Inside the breaker's closing spring runs a guide that keeps it straight and passes its push to a pin. We build 3,000 a year. Distances count from that pin's axis.

- Pin: 9.9, with 6.3 of width between its sleeves. A buffer plate stands 7.4 in front of its axis.
- Anchor bar: diameter 12, its axis 152.3 away at rest and 120.6 at full compression. The guide must slide over its top and swing with the levers.
- Spring: inside diameter 27, 97.3 long at rest. It pushes with an estimated 370 N then, and 780 N at full compression.
- Its near end rests on a loose collar 4 thick, with a slot 6.5 x 24.3.
- Its far end rests on a seat 6 thick, whose face stands 10 before the bar's axis. The seat's spigot stands out 6 more toward the pin. A slot in it, 6.5 wide, is open from 5.85 to 12.15 above the centre line.

The spring must stay caged on the guide until the mechanism is assembled.

All the guide's work lies in one plane, so it is a flat bar 6 thick, laser-cut from C45 and zinc plated.

The eye is 14.6 across because the buffer plate stands 7.4 from the axis. That leaves a rim of only 2.3 in front, but the spring presses the pin against the other side, where the neck is solid.

The collar's shoulder follows from the spring: 152.3 - 10 - 97.3 - 4 = 41. It is 34 wide. From there a body 24 wide keeps the spring straight with about 1 of clearance at its edges. It ends at 103, since the seat's spigot comes to 104.6 at full compression.

Beyond that only a tail 6 high continues, above the centre line, and slides on the bar. It ends at 164.3, so at rest it still reaches 12 past the bar's axis.

A hole of 2.5 in the tail takes a pin behind the seat, which cages the spring. It lies at 147.3, so the caged spring is about 2 shorter than at rest: the seat goes in clear of the bar, and the first charging frees the pin. The hole is drilled, since it is too small to laser reliably through 6.

The model, in build123d:

```python
"""Spring guide. Its eye sits on the drive lever's pin, its tail rides on the anchor bar. A pin through the tail's hole cages the spring behind its seat until the unit is in place."""

from math import atan2, cos, degrees, dist, radians, sin, tan
from build123d import *

SINK = 0.6  # depth of the countersink that a stud is riveted flush into
DRIVE_AT = (10, 137)
ANCHOR_AT = (172, 73)
ROLLER = (32.5, 14.5)
DRIVE_PIN = (21, 29)
SPRING_PIN = (10, -54)


def polar(radius, angle, about=(0, 0)):
    return about[0] + radius * cos(radians(angle)), about[1] + radius * sin(radians(angle))


def plus(p, q):
    return p[0] + q[0], p[1] + q[1]


def bearing(p, q):
    return degrees(atan2(q[1] - p[1], q[0] - p[0])) % 360


ROLLER_AT, DRIVE_PIN_AT, SPRING_EYE = [plus(DRIVE_AT, p) for p in (ROLLER, DRIVE_PIN, SPRING_PIN)]
SPRING_SPAN = dist(ANCHOR_AT, SPRING_EYE)
ANCHOR_D = 12
GUIDE_T = 6
GUIDE_SHOULDER = 41
GUIDE_EYE = 14.6
CAGING_D = 2.5


def discs(places, d):
    return [Pos(*p) * Face(Wire.make_circle(d / 2)) for p in places]


def disc(d, at=(0, 0)):
    return discs([at], d)[0]


def contour(points):
    """A closed sketch of lines; a point in a list of its own is the middle of an arc."""
    edges, here, middle = [], points[0], None
    for p in [*points[1:], points[0]]:
        if isinstance(p, list):
            middle = p[0]
        elif dist(here, p) > 1e-6:
            edges.append(Edge.make_three_point_arc(here, middle, p) if middle else Edge.make_line(here, p))
            here, middle = p, None
    return Face(Wire(edges))


def outline(corners):
    """A polygon; a third number rounds that corner."""
    points = []
    for before, corner, after in zip([corners[-1], *corners], corners, [*corners[1:], corners[0]]):
        p, r = tuple(corner[:2]), corner[2] if len(corner) > 2 else 0
        if not r:
            points.append(p)
            continue
        a, b = bearing(p, before), bearing(p, after)
        half = ((b - a + 180) % 360 - 180) / 2
        run, rise = r / tan(radians(abs(half))), r / sin(radians(abs(half))) - r
        points += [polar(run, a, p), [polar(rise, a + half, p)], polar(run, b, p)]
    return contour(points)


def pad(sketch, axis, start, end, draft=0, mode=Mode.ADD):
    """Extrudes sketches along x (drawn in y, z), y (x, z) or z (x, y) from start to end; draft narrows them on the way."""
    plane = {"x": Plane.YZ.offset(start), "y": Plane.XZ.offset(-start), "z": Plane.XY.offset(start)}[axis]
    backward = (end > start) == (axis == "y")
    solids = []
    for face in [f for s in (sketch if isinstance(sketch, list) else [sketch]) for f in s.faces()]:
        face = face if face.normal_at().Z > 0 else -face
        rise = Vector(0, 0, abs(end - start))
        solid = Solid.extrude_taper(face, rise, draft) if draft else Solid.extrude(face, -rise if backward else rise)
        solids.append(plane.location * (solid if (solid.center().Z < 0) == backward else solid.mirror(Plane.XY)))
    add(solids, mode=mode)


def pocket(sketch, axis, start, end, draft=0):
    pad(sketch, axis, start, end, draft, Mode.SUBTRACT)


def holes(places, d, axis, start, end, draft=0):
    pocket(discs(places, d), axis, start, end, draft)


def rivet_holes(places, d, axis, start, end):
    """Holes for studs, countersunk at the start."""
    holes(places, d, axis, start, end)
    holes(places, d + 2 * SINK, axis, start, start + (SINK if end > start else -SINK), 45)


def leaf(sketch, t, bores=(), rivets=()):
    """A flat piece about x = 0, with holes (place, diameter); those for rivets are countersunk on both faces, so that it serves on either hand."""
    pad(sketch, "x", -t / 2, t / 2)
    if bores:
        pocket([disc(d, p) for p, d in bores], "x", -t, t)
    for p, d in rivets:
        for s in (-1, 1):
            rivet_holes([p], d, "x", s * t / 2, -s * t / 2)


half, body, end = [(0, 5), (GUIDE_SHOULDER - 8, 5, 3), (GUIDE_SHOULDER - 5, 17, 2), (GUIDE_SHOULDER, 17), (GUIDE_SHOULDER, 12)], 103, SPRING_SPAN + 12
with BuildPart() as piece:
    leaf([disc(GUIDE_EYE), outline([*half, (end, 12, 2), (end, ANCHOR_D / 2, 2), (body, ANCHOR_D / 2, 1), (body, -12, 4), *[(p[0], -p[1], *p[2:]) for p in half[::-1]]])], GUIDE_T,
         [((0, 0), 10), ((SPRING_SPAN - 5, 9), CAGING_D)])

result = piece.part
```
